- Closes the open top of a hollow steel upright in the head of a lifting arm.
- The upright is a rectangular tube, 180 x 40 mm outside with 4 mm walls. Its outer corners have a radius of 6 mm and its inner ones 2 mm. The top is sawn square.
- The part becomes one with the upright before painting, and must leave room on the tube's end for the joint.
- Nothing may stand out past the tube's sides. Above it there is free air.
- It carries no load beyond a knock or a hand.
- The cavity must be able to breathe while the joint is made.
- Indoor hall, painted surroundings.
- 300 a year, two in each machine.

The cap only has to close a 172 x 32 mm opening and take a weld, so it is a flat plate, laser cut from 4 mm S355. That matches the tube in thickness and steel, and it is painted with the weldment.

At 176 x 36 mm it rests 2 mm on the wall all round. The outer 2 mm of the wall stays bare as a ledge for the fillet weld, which therefore doesn't stand out past the tube's sides. The 6 mm corners still cover the tube's inner corners.

A 5 mm hole, 60 mm from the middle, vents the cavity during welding. It sits well away from the weld at either end. There are no bends or threads, so the part is finished when it leaves the laser.

The part in FreeCAD (millimetres):

```python
"""Upright cap."""

import FreeCAD as App
import Part
from FreeCAD import Vector

UPRIGHT_L = 180
UPRIGHT_W = 40


def block(w, h, length, r):
    box = Part.makeBox(w, h, length, Vector(-w / 2, -h / 2, 0))
    corners = [e for e in box.Edges if e.BoundBox.ZLength > length / 2]
    return box.makeFillet(r, corners)


part = block(UPRIGHT_L - 4, UPRIGHT_W - 4, 4, 6)
part = part.cut(Part.makeCylinder(5 / 2, 4, Vector(-60, 0, 0)))  # vent

result = part
Part.show(result)
```
